Lower body half of a 136 g folding quadcopter; 200,000 a year, 0 to 40 °C. Datum: ground under the rotors' centre, nose toward −y, mm.

- Upper half: meets at z 21.3; a 3.5 socket and 1.7 screw over each pivot; four 1.7 screws from below at x ±23.4, y ±43.6.
- Four arms: pivots x ±40.5, y ±51.3, open 35.5° off x; hub bore 5.2, z 18.6–25.2. Lift 0.5 N, 40 out. A sprung ridge at radius 6.9 must click at 0°, 110° and 132.7°.
- Pack: 32.8 wide, underside z 10, lower corners cut back to x ±15.1, z 11.5. Enters at the tail, must refuse upside down; its barb locks at y 53.5.
- Flight board: underside z 23.7, 3.6 holes at x ±14, y −44.5 and −15.9, between soft rings 1.2 thick.
- Video board: underside z 15.2, screws (8.5, −37.4), (−8.3, −21.9).
- Contact board: upright, 27.2 wide, rear face y −12.4.
- Nose camera: 4.5 trunnions, y −58.1, z 17.3.
- Belly camera: 8 × 8, y −34.5.
- Nose window: its legs stand beside the camera at z 24.6.
- Rear motors' leads: a pair of 0.8 wires from each rear arm, forward beside the pack at x ±18.85 and clear of it.

Nearly everything in the aircraft is located from this piece, so one ABS moulding with 1.1 mm walls holds all the seats. The belly draws downward, and a slide on each side cuts six vents.

Each pivot is a moulded 5 mm journal, with about 0.2 mm of play in its arm. Its top steps down to 3.3 mm, which leaves the upper half's socket room for moulding scatter, and it is bored for the screw. Round its foot runs a track 0.5 mm high with three notches 0.45 mm deep for the ridge.

The flight board's posts pass through its holes and end at z 25.9, level with the upper rings. The screws therefore seat on the posts, and the board floats.

The contact board's slot is cut up to z 22.6, since the ribs under the two rear rings rise to 22.5. If it stopped at z 21.3, where the halves meet, they would overhang its front corners by 0.3 mm: its core could not draw cleanly, and the board would catch by 0.1 mm.

Floor rails 11.3 mm above the ground fit the pack's cut-back corners. Turned over, the pack meets them end on. A lip at the tail lifts the barb, which then drops into a window. The trunnion seats are open above, so the camera is laid in.

CAD program (CadQuery, mm):

```python
"""Bottom shell."""

import math
import cadquery as cq

WALL = 1.1  # shells and arms
RIB = 1.0
DRAFT = math.tan(math.radians(1))
FINE_DRAFT = math.tan(math.radians(0.6))  # ribs, bosses and bores
GLUE_GAP = 0.1
LEAD_IN = 0.3
BOSS = 3.2
PILOT = 1.1
BIG_PILOT = 1.35
BIG_CLEAR = 2
BIG_HEAD_ROOM = 3.5
PIVOT_X, PIVOT_Y = 40.5, 51.3
ARM_ANGLE = 35.5  # open arm to the x axis
FOLD, FOLD_NESTED = 132.7, 110  # the rear arms fold until they bear on this shell's rim, the front ones nest outside them
CORNERS = [(1, -1), (1, 1), (-1, 1), (-1, -1)]
SPLIT = 21.3  # where the shells meet
BELLY = 8.8
FLOOR = BELLY + WALL
NOSE, TAIL = -68.5, 58
TAIL_BLOCK_W, TAIL_BLOCK_END = 9.7, 60.2
CHIN, TUNNEL_MOUTH = -64.7, 54.5  # the bottom shell's ends
PLAN = [(16.4, NOSE, 0), (22.2, -46.5, 60), (21.9, 38, 80), (18.5, TAIL, 4), (TAIL_BLOCK_W, TAIL, 0), (TAIL_BLOCK_W, TAIL_BLOCK_END, 2)]
RIM_PLAN = [(16.1, CHIN - 5, 0), *PLAN[1:3], (17.5, TAIL + 6, 0)]
BELLY_PLAN = [(12.6, CHIN - 5, 0), (17.9, -46.5, 60), (18.1, 38, 80), (17.6, TAIL + 6, 0)]
RIM_BAND, BILGE_R = 2.2, 2.4
CHIN_R, CHIN_RISE, CHIN_START = 6.4, 2.6, -42
VENT_FIRST, VENT_PITCH, VENTS = -14.2, 6.5, 6
VENT_W, VENT_Z, VENT_H, VENT_LEAN = 1.4, 12.6, 3.4, 0.8
BROW_Z = 24.6
CHEEK_END = -62.2  # the bottom shell's cheeks beside the camera
STUB_W = 8.5
STUB_ROOT = -38
STUB_BOTTOM = 16.2
FORK_BOTTOM = 17.8
JOURNAL = 5
JOURNAL_TOP = 25.9
COLLAR_D = 7
JOURNAL_STEP = 22.7
JOURNAL_TIP = 3.3
PLAY_BELOW = 0.05
FORK_SPARE = 1.5  # degrees that a fork leaves beyond the folded arm
HINGE_SCREW_Z, JOURNAL_CORE, JOURNAL_CORE_TOP = 26.9, 2.7, 19.1
BODY_SCREW, BODY_SCREW_Z = (-18.4, 3.7), 20.1
TRACK_R, TRACK_H, TRACK_ENDS = (6, 7.8), 0.5, (20, -152)
RIDGE_R, RIDGE_L, RIDGE_CREST, RIDGE_FLANK = 6.9, 1.6, 0.3, 45
NOTCH_DEPTH = 0.45
ARM_W = 7
ARM_BOTTOM = 18.6
WIRE_W = 1.8
TILT_Y = -58.1
TILT_Z = 17.3
DRUM_W = 11.5
BAY_W, BAY_END, BAY_SILL = DRUM_W + 0.3, -52.3, 12.1
TRUNNION = 4.5
TRUNNION_END = 14.7
SENSOR_W = 8
SENSOR_LENS = 5.2
DOWN_CAMERA_Y = -34.5
PACK_W = 16.4
PACK_FRONT = -9.5
PACK_PLAY = 0.2
RAIL_X, RAIL_TOP, RAIL_LEAD_IN = 15.3, 11.3, 3  # the floor's rails run in the pack's cut-back corners; upside down, the pack butts on them
GUIDE_RIBS = (8.9, TUNNEL_MOUTH - 0.5)  # one backs the rim where a folded rear arm bears, the other is the mouth's jamb
LATCH_TIP = 51.2
BARB_W = 3
BARB_Y = 53.5
BARB_PLAY = 0.2
LIP_W, LIP_END = 8, 56.3  # the belly runs on behind the window that the barb catches in
KEEPER_DEPTH = 1.5
STUB_KEEPER, STUB_KEEPER_TOP = (-22, -2), JOURNAL_TOP  # in each rear stub, where it keeps the slack of the fold
GUTTER_X, GUTTER_TOP, GUTTER_KEEPERS = 18.85, SPLIT - 0.2, (22, GUIDE_RIBS[0], -4)  # beside the pack
BOARD = 1.0
FLIGHT_Z, FLIGHT_PLAN = 23.7, (-17, 17, -47.5, -2)
FLIGHT_SCREWS = [(side * 14, y) for y in (-44.5, -15.9) for side in (1, -1)]
FLIGHT_POST = 3
DAMPER_D = 5.2
DAMPER_FITTED = 1.2
DAMPER_SEAT, POST_TOP = FLIGHT_Z - DAMPER_FITTED, FLIGHT_Z + BOARD + DAMPER_FITTED
VIDEO_Z = 15.2
VIDEO_SCREWS = [(8.5, -37.4), (-8.3, -21.9)]
VIDEO_POSTS = [(8.3, -21.9), (-8.3, -43)]
CONTACT_Y, CONTACT_W = -12.4, 13.6  # the contact board's rear face and half width


def whole(half):
    """The outline that is symmetric about x = 0, from its corners at +x."""
    return [*half, *((-x, *rest) for x, *rest in reversed(half))]


def oblong(x0, x1, y0, y1, radius=0):
    return [(x0, y0, radius), (x1, y0, radius), (x1, y1, radius), (x0, y1, radius)]


def contour(corners, z=0, inset=0):
    """The wire at height z through corners that run anticlockwise, moved in by inset."""
    points = [cq.Vector(c[0], c[1], z) for c in corners]
    arcs = []
    for k, (_, _, radius) in enumerate(corners):
        come, go = (points[k] - points[k - 1]).normalized(), (points[(k + 1) % len(points)] - points[k]).normalized()
        turn = math.atan2(come.cross(go).z, come.dot(go))
        inward = cq.Vector(0, 0, 1).cross(come + go).normalized()
        tip = points[k] + inward * (inset / math.cos(turn / 2))
        radius = max(radius - math.copysign(1, turn) * inset, 0.15) if radius else 0
        leg = radius * abs(math.tan(turn / 2))
        arcs.append((tip - come * leg, tip + inward * math.copysign(radius / math.cos(turn / 2) - radius, turn), tip + go * leg))
    edges = []
    for arc, following in zip(arcs, arcs[1:] + arcs[:1]):
        if (arc[0] - arc[2]).Length > 1e-6:
            edges.append(cq.Edge.makeThreePointArc(*arc))
        edges.append(cq.Edge.makeLine(arc[2], following[0]))
    return cq.Wire.assembleEdges(edges)


def stack(corners, *levels):
    """An outline lofted straight through levels (z, inset): draft, chamfers and lead-ins."""
    return cq.Solid.makeLoft([contour(corners, z, inset) for z, inset in levels], True)


def drafted(corners, z0, z1, inset=0, slope=DRAFT):
    """An outline extruded from z0 to z1, narrowing by its draft."""
    return stack(corners, (z0, inset), (z1, inset + slope * abs(z1 - z0)))


def prism(corners, z0, z1, inset=0):
    return drafted(corners, z0, z1, inset, slope=0)


def turned(*profile, at=(0, 0)):
    """An upright round body from the points (radius, z) of its side."""
    return (
        cq.Workplane("XZ")
        .polyline([(0, profile[0][1]), *profile, (0, profile[-1][1])])
        .close()
        .revolve(360, (0, 0, 0), (0, 1, 0))
        .translate(cq.Vector(*at))
        .val()
    )


def pin(d, z0, z1, at=(0, 0), slope=FINE_DRAFT):
    """A round boss or bore, d across at z0 and narrowing toward z1."""
    return turned((d / 2, z0), (d / 2 - slope * abs(z1 - z0), z1), at=at)


def rod(d, z0, z1, at=(0, 0)):
    """A plain cylinder: a rod, or a hole where it is taken away."""
    return pin(d, z0, z1, at, 0)


def block(x0, x1, y0, y1, z0, z1, radius=0):
    return prism(oblong(x0, x1, y0, y1, radius), z0, z1)


def rib(x0, x1, y0, y1, tip, root, radius=0):
    """An upright rib or slot of these sizes at the height of its tip, thickening toward its root."""
    return stack(oblong(x0, x1, y0, y1, radius), (tip, 0), (root, -FINE_DRAFT * abs(root - tip)))


def boss(d, tip, root, at=(0, 0)):
    """A boss, d across at its tip and thickening toward its root."""
    return pin(d, tip, root, at, -FINE_DRAFT)


def bore(d, mouth, floor, at=(0, 0), lead=LEAD_IN):
    """A moulded hole, d across at its floor, with a lead-in at its mouth."""
    way, wide = math.copysign(1, floor - mouth), d / 2 + FINE_DRAFT * abs(floor - mouth)
    return turned((wide + lead + 0.01, mouth - way * 0.01), (wide, mouth + way * lead), (d / 2, floor), at=at)


def together(*shapes):
    """Shapes on one workplane, to be added or taken away at once."""
    return cq.Workplane().newObject(shapes)


def place(at, turn=0):
    """A place in plan, turned about z."""
    return cq.Location(cq.Vector(*at), cq.Vector(0, 0, 1), turn)


def crosswise(shape):
    """A shape drawn in y and z, and extruded along x."""
    return shape.moved(cq.Location(cq.Plane.named("YZ")))


def both_sides(*shapes):
    return [*shapes, *(s.mirror("YZ") for s in shapes)]


def at_corner(shape, corner):
    """A feature of the stub, drawn along +x from its pivot, at one of the body's corners."""
    shape = shape.moved(place((PIVOT_X, PIVOT_Y), ARM_ANGLE))
    shape = shape.mirror("YZ") if corner[0] < 0 else shape
    return shape.mirror("XZ") if corner[1] < 0 else shape


def at_stubs(*shapes):
    return [at_corner(shape, corner) for shape in shapes for corner in CORNERS]


def stub_plan():
    return [(STUB_ROOT, -STUB_W, 0), (STUB_W, -STUB_W, STUB_W - 0.3), (STUB_W, STUB_W, STUB_W - 0.3), (STUB_ROOT, STUB_W, 0)]


def lower_stub(inset=0):
    if inset:
        return drafted(stub_plan(), SPLIT + 1, STUB_BOTTOM + (FORK_BOTTOM - STUB_BOTTOM) * inset / WALL, inset)
    return stack(stub_plan(), (SPLIT, 0), (STUB_BOTTOM + 0.5, 0.1), (STUB_BOTTOM, 0.6))


def belly(inset=0):
    """The lower body: an upright band under the split, leaning sides, a round bilge and a rising chin. It runs on past the tunnel's mouth."""
    band, floor, front = SPLIT - RIM_BAND, BELLY + inset, CHIN + inset
    side = [(front + 0.3, floor + CHIN_RISE, CHIN_R - inset), (CHIN_START, floor - 0.05, 40), (TAIL + 9, floor - 0.05, 0), (TAIL + 9, 30, 0), (front - 0.2, 30, 0)]
    sections = [(RIM_PLAN, SPLIT + bool(inset), inset), (RIM_PLAN, band, inset + 0.07), (BELLY_PLAN, floor, inset * 0.7)]
    body = cq.Solid.makeLoft([contour(whole(plan), z, by) for plan, z, by in sections], True)
    return (
        cq.Workplane(obj=body)
        .edges("<Z")
        .filter(lambda e: abs(e.Center().x) > 1)
        .fillet(BILGE_R - inset)
        .intersect(together(crosswise(prism(side, -30, 30))))
    )


def fork_plan():
    """What a fork leaves free. One edge is the stop for the open arm's heel."""
    swing = math.radians(180 - FOLD - FORK_SPARE)
    beside_arm = lambda y: (y / math.tan(swing) - (ARM_W + 0.08) / math.sin(swing), y, 0)
    heel = -ARM_W - 0.05
    return [beside_arm(-14), (13, -14, 0), (13, 13, 0), (heel, 13, 0), (heel, 2.2, 0), (-9.5, 2.2, 0), (-9.5, -1, 0), beside_arm(-2)]


def fork_gap(end):
    """The opening in one shell's stub, from the split to the cheek at height end."""
    return stack(fork_plan(), (end, 0), (SPLIT + math.copysign(1, SPLIT - end), -0.08))


def heel_stop(root):
    """A buttress on the stub's side wall."""
    plan = [(-ARM_W - 1.2, 4.3, 0), (1 - ARM_W, 4.3, 0), (1 - ARM_W, STUB_W - 0.6, 0), (-ARM_W - 2.6, STUB_W - 0.6, 0)]
    return drafted(plan, SPLIT, root, slope=-FINE_DRAFT)


def cross_rib(x0, x1, y, tip, root):
    return rib(x0, x1, y - RIB / 2, y + RIB / 2, tip, root)


def keeper_slot(x, y, wide, mouth, way):
    """The slot for a pair of leads in a cross rib's tip. It opens upward (way 1) or downward (-1)."""
    return rib(x - wide / 2, x + wide / 2, y - RIB, y + RIB, mouth - way * KEEPER_DEPTH, mouth + way * 0.1)


def trunnion_seat():
    return crosswise(rod(TRUNNION + 0.2, -16, 16, (TILT_Y, TILT_Z)))


def camera_bay():
    return rib(-BAY_W, BAY_W, CHIN - 8, BAY_END, BELLY - 1, 30)


def tunnel_end():
    return stack(oblong(-30, 30, TUNNEL_MOUTH, TAIL + 20), (BELLY - 0.05, 0), (SPLIT + 1, -0.2))


def lower_room(inset=WALL):
    return (
        belly(inset)
        .intersect(together(rib(-30, 30, CHEEK_END + 0.1 - WALL + inset, TAIL + 10, BELLY, 24)))
        .union(together(*at_stubs(lower_stub(inset))))
    )


def body_counterbores():
    return at_stubs(boss(BIG_HEAD_ROOM, BODY_SCREW_Z, STUB_BOTTOM - 1, BODY_SCREW))


def vents():
    """The slits in the +x side, as far as the slide's blades reach."""
    slit = lambda y: [(y, VENT_Z, 0), (y + VENT_W, VENT_Z, 0), (y + VENT_W - VENT_LEAN, VENT_Z + VENT_H, 0), (y - VENT_LEAN, VENT_Z + VENT_H, 0)]
    return [crosswise(drafted(slit(VENT_FIRST + k * VENT_PITCH), 24, 17)) for k in range(VENTS)]


def detent_ridge(crest, root, length):
    """A ridge along +x, pointing down: it cuts the notch that the arm's ridge sits in."""
    half = RIDGE_CREST / 2
    wide = half + (root - crest) / math.tan(math.radians(RIDGE_FLANK))
    return crosswise(prism([(-half, crest, 0), (half, crest, 0), (wide, root, 0), (-wide, root, 0)], RIDGE_R - length / 2, RIDGE_R + length / 2))


def detent_track():
    """With a notch for the open arm, the nested one and the one that bears on the rim."""
    (inner, outer), top = TRACK_R, FORK_BOTTOM + TRACK_H
    ridge = detent_ridge(top - NOTCH_DEPTH, top + 0.1, 2 * RIDGE_L)
    return (
        cq.Workplane("XZ")
        .polyline([(inner - 0.1, FORK_BOTTOM - 0.3), (outer + 0.1, FORK_BOTTOM - 0.3), (outer, top), (inner, top)])
        .close()
        .revolve(TRACK_ENDS[0] - TRACK_ENDS[1], (0, 0, 0), (0, 1, 0))
        .rotate((0, 0, 0), (0, 0, 1), TRACK_ENDS[1])
        .cut(together(*[ridge.moved(place((0, 0), -fold)) for fold in (0, FOLD_NESTED, FOLD)]))
        .val()
    )


def floor_rail():
    """It fills the bilge at +x, and widens the way in at the mouth."""
    plan = [(RAIL_X, PACK_FRONT + 1, 0), (23, PACK_FRONT + 1, 0), (23, TUNNEL_MOUTH, 0), (RAIL_X + 0.6, TUNNEL_MOUTH, 0), (RAIL_X, TUNNEL_MOUTH - RAIL_LEAD_IN, 0)]
    return drafted(plan, RAIL_TOP, BELLY, slope=-FINE_DRAFT)


def floor_fittings():
    """All that stands inside the bottom shell"""
    pocket = SENSOR_W / 2 + WALL
    damper_rib = cross_rib(-DAMPER_D / 2, DAMPER_D / 2, 0, DAMPER_SEAT, BELLY)
    return (
        cq.Workplane()
        # bosses and posts for the flight and video boards, and the contact board's guides
        .union(together(*[boss(FLIGHT_POST - 0.05, POST_TOP, BELLY, at) for at in FLIGHT_SCREWS]))
        .union(together(*[damper_rib.moved(place(at, turn)) for at in FLIGHT_SCREWS for turn in (0, 90)]))
        .union(together(*both_sides(cross_rib(FLIGHT_SCREWS[0][0], 22, FLIGHT_SCREWS[0][1], FORK_BOTTOM - 0.3, BELLY))))
        .union(together(*[boss(BOSS, VIDEO_Z, BELLY, at) for at in VIDEO_SCREWS], *[boss(1.8, VIDEO_Z, BELLY, at) for at in VIDEO_POSTS]))
        .union(together(*both_sides(rib(CONTACT_W - 0.8, CONTACT_W + 1.2, CONTACT_Y - BOARD - 1.6, CONTACT_Y + WALL, SPLIT - 1.3, BELLY))))
        # the pack's guides, the keepers of the rear motors' leads, and the down camera's pocket
        .union(together(*both_sides(*[cross_rib(PACK_W + PACK_PLAY + 0.15, 23, y, GUTTER_TOP, BELLY) for y in sorted({*GUIDE_RIBS, *GUTTER_KEEPERS})], floor_rail())))
        .cut(together(*both_sides(*[keeper_slot(GUTTER_X, y, WIRE_W, GUTTER_TOP, 1) for y in GUTTER_KEEPERS])))
        .union(together(rib(-pocket, pocket, DOWN_CAMERA_Y - pocket, DOWN_CAMERA_Y + pocket, FLOOR + 1.6, BELLY)))
        # the camera bay's walls, thick at the trunnions, and its sill, which is the camera's lower stop
        .union(together(*both_sides(rib(BAY_W + 0.2, BAY_W + 1.35, CHIN, BAY_END + 1.6, SPLIT - 0.8, BELLY))))
        .union(together(*both_sides(rib(BAY_W - 1, TRUNNION_END - 0.3, CHIN, TILT_Y + 3.6, SPLIT - 0.8, BELLY))))
        .union(together(rib(-BAY_W - 0.5, BAY_W + 0.5, BAY_END - 1, BAY_END + 1.5, BAY_SILL, BELLY)))
        .intersect(belly(WALL / 2).union(together(block(*FLIGHT_PLAN, SPLIT, POST_TOP + 1))))
    )


def stub_keepers():
    """One stands in each rear stub, as high as the journal"""
    keeper = (
        cq.Workplane(obj=cross_rib(-WIRE_W / 2 - RIB, WIRE_W / 2 + RIB, 0, STUB_KEEPER_TOP, FORK_BOTTOM - 0.5))
        .cut(together(keeper_slot(0, 0, WIRE_W, STUB_KEEPER_TOP, 1)))
        .val()
    )
    return [at_corner(keeper.moved(place(STUB_KEEPER, 90)), corner) for corner in CORNERS if corner[1] > 0]


def journal():
    r, tip, shoulder = JOURNAL / 2, JOURNAL_TIP / 2, ARM_BOTTOM - PLAY_BELOW
    return turned(
        (COLLAR_D / 2 + 0.05, FORK_BOTTOM - 0.5), (COLLAR_D / 2, shoulder), (r + 0.04, shoulder), (r, JOURNAL_STEP - LEAD_IN), (r - LEAD_IN, JOURNAL_STEP),
        (tip, JOURNAL_STEP), (tip - 0.035, JOURNAL_TOP - 0.2), (tip - 0.2, JOURNAL_TOP))


def journal_cores():
    return at_stubs(boss(JOURNAL_CORE, JOURNAL_CORE_TOP, STUB_BOTTOM - 1))


def trunnion_cradle():
    """Half a round seat for each trunnion, with a way into it from above."""
    r, end = TRUNNION / 2 + 0.1, TRUNNION_END + 0.3
    way_in = [(TILT_Y - r, TILT_Z, 0), (TILT_Y + r, TILT_Z, 0), (TILT_Y + r + 0.2, SPLIT, 0), (TILT_Y - r - 0.2, SPLIT, 0)]
    return [trunnion_seat().intersect(block(-end, end, CHIN, 0, 0, TILT_Z)), crosswise(prism(way_in, -end, end))]


cheek = [(BAY_W - 1, CHIN + 0.1, 0), (16, CHIN + 0.1, 0), (16.6, CHEEK_END - 0.05, 0), (BAY_W - 1, CHEEK_END - 0.05, 0)]
lip = [(TUNNEL_MOUTH - 1, BELLY, 0), (LIP_END, BELLY, 0), (LIP_END, FLOOR - 0.5, 0), (LIP_END - 1, FLOOR, 0), (TUNNEL_MOUTH - 1, FLOOR, 0)]
pocket = SENSOR_W / 2 + GLUE_GAP
shell = (
    # the belly with its stubs, hollowed
    belly()
    .union(together(*at_stubs(lower_stub())))
    .cut(lower_room())
    .union(together(
        *floor_fittings().solids().vals(),
        *at_stubs(heel_stop(FORK_BOTTOM - 0.5), boss(BIG_HEAD_ROOM + 1.9, SPLIT, FORK_BOTTOM - 0.5, BODY_SCREW))))
    .union(together(*stub_keepers()))
    .cut(together(tunnel_end()))
    .union(together(*both_sides(drafted(cheek, SPLIT, BROW_Z - 0.05))))
    # openings
    .cut(together(*at_stubs(fork_gap(FORK_BOTTOM)), camera_bay()))
    .cut(together(*trunnion_cradle(), *both_sides(*vents())))
    # hinges with their detents
    .union(together(*at_stubs(journal(), detent_track())))
    .cut(together(*at_stubs(bore(BIG_PILOT, JOURNAL_TOP, HINGE_SCREW_Z - 6.7)), *journal_cores()))
    # screw holes
    .cut(together(*at_stubs(rod(BIG_CLEAR, BODY_SCREW_Z - 1, SPLIT + 1, BODY_SCREW)), *body_counterbores()))
    .cut(together(*[bore(PILOT, POST_TOP, POST_TOP - 4.7, at, 0.15) for at in FLIGHT_SCREWS]))
    .cut(together(*[bore(PILOT, VIDEO_Z, VIDEO_Z - 3.7, at, 0.2) for at in VIDEO_SCREWS]))
    # seats of the contact board and the down camera
    .cut(together(rib(-CONTACT_W - 0.1, CONTACT_W + 0.1, CONTACT_Y - BOARD - 0.1, CONTACT_Y + 0.1, FLOOR, DAMPER_SEAT + 0.1)))  # clears the ribs under the rear rings
    .cut(together(stack(oblong(-pocket, pocket, DOWN_CAMERA_Y - pocket, DOWN_CAMERA_Y + pocket), (FLOOR, 0), (FLOOR + 1.3, -0.02), (FLOOR + 1.7, -0.4))))
    .cut(together(rod(SENSOR_LENS + 0.4, BELLY - 1, FLOOR + 1, (0, DOWN_CAMERA_Y))))
    # the lip that lifts the pack's barb, and the window that it drops into
    .union(together(crosswise(prism(lip, -LIP_W, LIP_W))))
    .cut(together(block(-BARB_W - 0.5, BARB_W + 0.5, LATCH_TIP - 0.5, BARB_Y + BARB_PLAY, BELLY - 1, FLOOR + 1)))
)

result = shell
```
